Background: the arms of a scissor lift swing on steel pins. This part is the bearing between arm and pin, and also keeps the arm's face off its neighbour.

Requirements:
- The arm is 20 mm thick, with a reamed hole of 36 mm.
- The pin is 29.92 mm thick and brings grease to the bearing through a hole of its own.
- On one side of the arm, 7 mm separate its face from the next steel part. At least 3 mm of that must stay free for welding scatter and spacer rings. On the other side nothing may stand out.
- Load up to 14 kN, square to the pin; light side thrust.
- Slow swings of up to 86 degrees, some dozens a day, among board dust.
- It must be replaceable.
- 18 in a lift, 540 a year.

A flanged bush in phosphor bronze serves as bearing and thrust washer in one. Under 14 kN the pressure on 30 x 23 mm of bore is 20 MPa, modest for greased bronze at this speed.

The seat is turned to 36.07 mm and pressed into the 36 mm hole. That squeezes the bore, so it is turned to 30.06 mm and closes to 30, leaving 0.08 mm round the pin. Seat and bore are cut in one chucking to stay concentric.

The flange is 50 mm across and 3.5 mm thick, which leaves 3.5 mm of the gap. Below it the bush is 19.5 mm long, half a millimetre short of the arm's far face. A 0.5 mm chamfer leads it into the hole. Another, at the flange, leads in the six pins where the arms cross. The other twelve pins enter at the plain end, where the bore has no chamfer, and are led in by the 1 mm chamfer on their own tips.

CAD program (build123d, mm):

```python
"""Pivot bush."""

from functools import cache
from build123d import *

ARM_THICK = 20
BUSH_D, BUSH_PRESS, BUSH_FLANGE, BUSH_FLANGE_T, BUSH_LEAD = 36, 0.07, 50, 3.5, 0.5
BUSH_BORE = 30.06  # closes to 30 as it is pressed in


def turned(points):
    """A half section (radius, z) for a revolve about Z."""
    with BuildSketch(Plane.XZ) as half:
        Polygon(*points, align=None)
    return half.sketch


BUSH_L = ARM_THICK - 0.5


@cache
def make_pivot_bush():
    """Pressed into an arm up to its flange, which is the thrust washer."""
    bore, seat, lead = BUSH_BORE / 2, (BUSH_D + BUSH_PRESS) / 2, BUSH_LEAD
    with BuildPart() as bush:
        revolve(turned([(bore, -BUSH_L), (seat - lead, -BUSH_L), (seat, lead - BUSH_L), (seat, 0), (BUSH_FLANGE / 2, 0), (BUSH_FLANGE / 2, BUSH_FLANGE_T),
                        (bore + lead, BUSH_FLANGE_T), (bore, BUSH_FLANGE_T - lead)]), Axis.Z)
    return bush.part


result = make_pivot_bush()
```
